Closes a network plug's underside and presses its circuit card upward.

- Datum: x from nose, y from centre, z from the plug's underside (mm).
- Room: 18.35 wide, x 7.3–72.4, down to z 0; to z −1.6 behind x 52.4.
- Upper half: joins at z 3.25. Hook ledges beside the nose, beyond y ±8.4, x 10.7–12, z 1.7 at x 12, rising 8° forward. Dowel 1.5 x 1.2 at x 57.6, y 6.6. M2 threads at x 61.5, y ±6.4; screw heads 3.8 x 2.
- Card: 16.4 wide, x 1.7–26, underside z 2.25.
- Side strips: y 8.7–9.1 (7.7–8.1 at flaps), down to z 1.3; keepers on them at x 35.4–38.4 reach z 0.75. Lugs x 64.9–67.8 reach z 0, move 2 rearward, then stop here with 30 N.
- Wire pairs from card to cable: within y ±5.5, closing in to ±1.8 over x 41–51; down to z 1.1.
- Cable axis z 3.25: foil-wrapped braid 7.1 at x 58–62.9, pinched here for ground; flange 8.2 at x 63.4–63.9, collar 12 x 8.2 at x 65–70.8, its sleeve 8 to x 71.9; 125 N tug, into cage flaps at x 33.8.
- Must shield radio noise. 100,000 a year.

Shielding, a 125 N tug and this much detail suit a zinc die casting with cored screw holes. The strips' channels and the keepers' grooves open toward the seam, so the die needs no side slides. Copper and nickel plating keep the seam conducting.

At the nose two wedge tongues hook over the upper half's ledges, so screws are needed only at the rear. Their counterbores sink the heads 0.1 below the surface. The sides lap the seam by 1 mm: from outside beside the card, and as an inner lip behind it.

The card lies over a seat 0.2 lower than its underside. Four small cones rise 0.3 from that seat, so closing the plug crushes them by 0.1, which clamps the card and takes up small casting errors.

Behind the cage the floor drops by the full 1.6, because the collar reaches 0.85 below the plug's underside. The lug slots end at x 69.8, which gives the strips their 2 mm and a solid stop.

The model, in CadQuery:

```python
"""Cover shell. The base is the plug's upper half."""

from math import radians, tan
import cadquery as cq

WIDTH, LENGTH = 18.35, 72.4
SIDE = WIDTH / 2
BELLY, RAMP_X, EDGE_R = 1.6, (53, 59), 0.3
STOP_X = 4.2
LATCH_X = STOP_X + 29.6  # shoulders for the cage's flaps
SHOULDER_BEVEL = (1.5, 0.4)  # long and deep: a lifted flap rides up it
HOOD_Z, NOSE_X, CHEEK_Y, LEAD_IN = 6, 7.3, 8.3, 0.5  # open below the hood for the host's connector
HOOK_X, HOOK_Z, HOOK_DEPTH, HOOK_GAP = 12, 1.7, 1.3, 0.2  # nose hooks
HOOK_ANGLE, HOOK_PLAY = 8, 0.05  # they are wedges; the plating takes up their play, and the crush cones keep them seated
LAP, LAP_PLAY, LAP_X = 1, 0.1, 28  # beside the card the cover's walls lap the seam from outside
LIP_END, LIP_INSET = 56, 0.9  # behind the card a lip laps it from inside
DOWEL, DOWEL_D, DOWEL_LENGTH, DOWEL_PLAY = (57.6, 6.6), 1.5, 1.2, 0.15  # sets the cover on the base
ROOM = [(26.8, 7.2), (28, 6.6), (42.8, 6.6), (46.5, 4.7), (57, 4.7), (58.5, 3.9)]  # x and half width inside
WALL, FRONT_WALL, CORNER_R, ROOT_R, SEAT_PLAY = 0.9, 1.2, 1, 0.4, 0.05
CORE_DRAFT, END_DRAFT = 2, 0.15  # degrees inside, mm on the ends
RELIEF_DEPTH = 0.5
LABEL_X, LABEL_SIZE, LABEL_DEPTH = 32, (30, 13), 0.15  # label recess
SCREW_X, SCREW_PITCH, SCREW_SEAT, COUNTERBORE_D, CLEARANCE_D = 61.5, 12.8, 0.5, 4.2, 2.4
SCREWS = [(SCREW_X, s * SCREW_PITCH / 2) for s in (1, -1)]
CARD_THICK = 1
CARD_Z = 2.25
CARD_END = 26
CARD_PLAY = 0.2
SEAM = CARD_Z + CARD_THICK
PIP_X, PIP_Y, PIP_R, CRUSH = (13, 21), 7.8, (0.35, 0.1), 0.1  # crush cones clamp the card against the base
STRIP = 0.4
STROKE, SLIDE_PLAY, GUIDE_PLAY = 2, 0.15, 0.1
ARM_Y, ARM_Z = SIDE - 0.05, (1.3, 7.2)  # outer face; lower and upper edge
CHANNEL_Y = ARM_Y - STRIP - SLIDE_PLAY
LUG_X, LUG_Z = (64.9, 67.8), 0
ARM_X, JOG_X, JOG, JOG_ANGLE = 35.4, 42.4, 1, 30  # the arm dips under the cage's flap
KEEPER_X, KEEPER_HEIGHT = 38.4, 0.55  # from ARM_X to here both edges run behind lips of the shells
TIP_GAP = 0.4
POCKET_Y = ARM_Y - JOG - STRIP - GUIDE_PLAY  # the pocket's floor backs the dipped arm
GROOVE_X = (ARM_X - TIP_GAP, KEEPER_X + STROKE + TIP_GAP)  # for the keepers
GROOVE_Z = (ARM_Z[0] - KEEPER_HEIGHT - GUIDE_PLAY, ARM_Z[1] + KEEPER_HEIGHT + GUIDE_PLAY)
FERRULE_X = (58.3, 63.9)
FERRULE_D = 6.5
FLANGE_D = 8.2
FLANGE_GROOVE = 1
WRAP_THICK = 0.3  # braid folded back over the ferrule, under copper foil
WRAP_D = FERRULE_D + 2 * WRAP_THICK
BITE_X, BITE_WIDTH, BITE = (59.5, 61.7), 0.8, 0.1  # ribs that pinch the braid on the ferrule
SEAM_RELIEF = (3, 1.6)  # y and height where the cradle begins to open toward the seam
COLLAR_X, COLLAR_WIDTH, COLLAR_HEIGHT, SLEEVE_D = (65, 70.8), 12, 8.2, 8


def cut_box(part, x, y, z):
    """Takes the box between the limits x, y and z out of the part."""
    size = [abs(b - a) for a, b in (x, y, z)]
    return part.cut(cq.Workplane().box(*size, centered=False).translate((min(x), min(y), min(z))))


def both_sides(points):
    """An outline that is symmetric about the x axis, from one half."""
    return [(x, -y) for x, y in points] + points[::-1]


def cable_plane(x):
    """The plane across the cable at x, about its axis."""
    return cq.Workplane("YZ", origin=(x, 0, SEAM))


def hook_z(x):
    """The height of the wedge on the base's hooks."""
    return HOOK_Z + (HOOK_X - x) * tan(radians(HOOK_ANGLE))


def shell_blank():
    """The outside of the shell up to the seam, with the slider's channels and the seats of the cable."""
    pocket_end, (bevel_x, bevel_y) = JOG_X + STROKE + STRIP, SHOULDER_BEVEL
    (cradle_x, cradle_y), (relief_y, relief_z) = ROOM[-1], SEAM_RELIEF
    blank = (
        cq.Workplane("XZ")
        .polyline([(0, 0), (RAMP_X[0], 0), (RAMP_X[1], -BELLY), (LENGTH, -BELLY), (LENGTH, SEAM), (0, SEAM)])
        .close()
        .extrude(SIDE, both=True)
        .edges("|Y")
        .filter(lambda e: 1 < e.Center().x < LENGTH - 1)
        .fillet(CORNER_R)
        .edges()
        .filter(lambda e: abs(e.Center().y) > CHEEK_Y and 1 < e.Center().x < LENGTH - 1 and e.Center().z < 1)
        .fillet(EDGE_R)
    )
    # the hood with its lead-in, and draft on both ends
    hood = (
        cq.Workplane("XZ")
        .polyline([(0, 0), (NOSE_X + END_DRAFT + LEAD_IN, 0), (NOSE_X + END_DRAFT, LEAD_IN), (NOSE_X, HOOD_Z), (0, HOOD_Z)])
        .close()
        .extrude(WIDTH, both=True)
    )
    end = (
        cq.Workplane("XZ")
        .polyline([(LENGTH, EDGE_R - BELLY), (LENGTH, SEAM), (LENGTH - END_DRAFT, SEAM)])
        .close()
        .extrude(WIDTH, both=True)
    )
    # channels and latch pockets
    channels = (
        cq.Workplane("XY", origin=(0, 0, ARM_Z[0] - SLIDE_PLAY))
        .polyline([
            (LATCH_X, POCKET_Y), (pocket_end - JOG / tan(radians(JOG_ANGLE)), POCKET_Y), (pocket_end, CHANNEL_Y),
            (LENGTH, CHANNEL_Y), (LENGTH, SIDE), (LATCH_X - bevel_x, SIDE), (LATCH_X, SIDE - bevel_y),
        ])
        .close()
        .extrude(ARM_Z[1] - ARM_Z[0] + 2 * SLIDE_PLAY)
        .mirror("XZ", union=True)
    )
    blank = blank.cut(hood).cut(end).cut(channels)
    for s in (1, -1):  # grooves for the arms' keepers
        blank = cut_box(blank, GROOVE_X, (s * POCKET_Y, s * (POCKET_Y + STRIP + 2 * GUIDE_PLAY)), GROOVE_Z)

    # the cradle clears the ground wrap
    cradle = cable_plane(cradle_x - 1).circle(WRAP_D / 2 + SEAT_PLAY).extrude(COLLAR_X[0] - cradle_x + 2)
    for x in BITE_X:  # its ribs
        cradle = cradle.cut(
            cable_plane(x)
            .circle(WRAP_D / 2 + 2 * SEAT_PLAY)
            .circle(WRAP_D / 2 - BITE)
            .extrude(BITE_WIDTH / 2, both=True)
        )
    # a lead-in keeps the foil out of the seam
    relief = (
        cable_plane(cradle_x - 1)
        .polyline([(cradle_y, 0), (relief_y, -relief_z), (-relief_y, -relief_z), (-cradle_y, 0)])
        .close()
        .extrude(FERRULE_X[1] - cradle_x + 1)
    )
    # groove for the ferrule's flange
    flange = cable_plane(FERRULE_X[1] + SEAT_PLAY).circle(FLANGE_D / 2 + SEAT_PLAY).extrude(-FLANGE_GROOVE)
    # cable inlet
    inlet = cable_plane(LENGTH).circle(SLEEVE_D / 2 + SEAT_PLAY).extrude(sum(COLLAR_X) / 2 - LENGTH)
    return blank.cut(cradle).cut(relief).cut(flange).cut(inlet)


def room_outline(inset=0):
    """The room for card and pairs, seen from above; with inset, it is narrower behind the card."""
    points = both_sides([(NOSE_X + FRONT_WALL, ROOM[0][1]), ROOM[0], *((x, y - inset) for x, y in ROOM[1:-1]), ROOM[-1]])
    room = cq.Wire.makePolygon([cq.Vector(x, y, 0) for x, y in points], close=True)
    return room.fillet2D(CORNER_R, room.Vertices())


def core(outline, mouth, depth):
    """What the die's core takes out below the height of the mouth: drafted, with a rounded root."""
    return (
        cq.Workplane()
        .placeSketch(outline)
        .extrude(depth, taper=CORE_DRAFT)
        .faces(">Z")
        .edges()
        .fillet(ROOT_R)
        .rotate((0, 0, 0), (1, 0, 0), 180)
        .translate((0, 0, mouth))
    )


front, seat_z = HOOK_X + HOOK_GAP, CARD_Z - CARD_PLAY
tip = front - HOOK_DEPTH
shell = shell_blank()
for s in (1, -1):
    # the nose lies between the base's cheeks, and backs them
    shell = cut_box(shell, (0, front), (s * CHEEK_Y, s * SIDE), (0, SEAM))
    # outer lap, which ends in the hook's tongue
    lap = (
        cq.Workplane("XZ", origin=(0, s * CHEEK_Y, 0))
        .polyline([
            (tip, hook_z(tip) + HOOK_PLAY), (front, hook_z(front) + HOOK_PLAY), (LAP_X, SEAM), (LAP_X, SEAM + LAP),
            (front, SEAM + LAP), (tip, SEAM + LAP - 2 * HOOK_GAP),
        ])
        .close()
        .extrude(-s * (SIDE - CHEEK_Y))
    )
    shell = shell.union(lap)
    # stop slot
    shell = cut_box(shell, (LUG_X[0] - SLIDE_PLAY, LUG_X[1] + STROKE), (s * CHANNEL_Y, s * SIDE), (LUG_Z - SLIDE_PLAY, SEAM))

# inner lip
lip_outline = (
    cq.Sketch()
    .face(room_outline().offset2D(-LAP_PLAY)[0])
    .push([((LAP_X + HOOK_GAP + LIP_END) / 2, 0)])
    .rect(LIP_END - LAP_X - HOOK_GAP, WIDTH, mode="i")
)
lip = cq.Workplane("XY", origin=(0, 0, SEAM)).placeSketch(lip_outline).extrude(LAP, taper=CORE_DRAFT)
shell = shell.union(lip)

# the room, and the collar's pocket
room = core(cq.Sketch().face(room_outline(LIP_INSET)), SEAM + LAP, SEAM + LAP - WALL)
collar_outline = (
    cq.Sketch()
    .rect(COLLAR_X[1] - COLLAR_X[0] + 2 * SEAT_PLAY, COLLAR_WIDTH + 2 * SEAT_PLAY)
    .vertices()
    .fillet(CORNER_R)
)
collar = core(collar_outline, SEAM, COLLAR_HEIGHT / 2 + SEAT_PLAY).translate((sum(COLLAR_X) / 2, 0, 0))
shell = shell.cut(room).cut(collar)

shell = cut_box(shell, (0, CARD_END + 2 * HOOK_GAP), (-CHEEK_Y, CHEEK_Y), (seat_z, SEAM))  # the card's seat
shell = cut_box(shell, (0, tip), (-CHEEK_Y, CHEEK_Y), (CARD_Z - RELIEF_DEPTH, SEAM))
for x in PIP_X:
    for s in (1, -1):
        pip = cq.Solid.makeCone(*PIP_R, CARD_PLAY + CRUSH, cq.Vector(x, s * PIP_Y, seat_z))
        shell = shell.union(cq.Workplane(obj=pip))

dowel_r, dowel_depth = (DOWEL_D + DOWEL_PLAY) / 2, DOWEL_LENGTH + 2 * DOWEL_PLAY
dowel_hole = cq.Solid.makeCone(
    dowel_r,
    dowel_r - dowel_depth * tan(radians(CORE_DRAFT)),
    dowel_depth,
    cq.Vector(*DOWEL, SEAM),
    cq.Vector(0, 0, -1),
)
label = cq.Workplane(origin=(LABEL_X, 0, 0)).rect(*LABEL_SIZE).extrude(LABEL_DEPTH).edges("|Z").fillet(CORNER_R)
shell = shell.cut(cq.Workplane(obj=dowel_hole)).cut(label)

underside = cq.Plane(origin=(0, 0, -BELLY), xDir=(1, 0, 0), normal=(0, 0, -1))
result = (
    shell.copyWorkplane(cq.Workplane(underside))
    .pushPoints(SCREWS)
    .cboreHole(CLEARANCE_D, COUNTERBORE_D, BELLY + SCREW_SEAT)
)
```
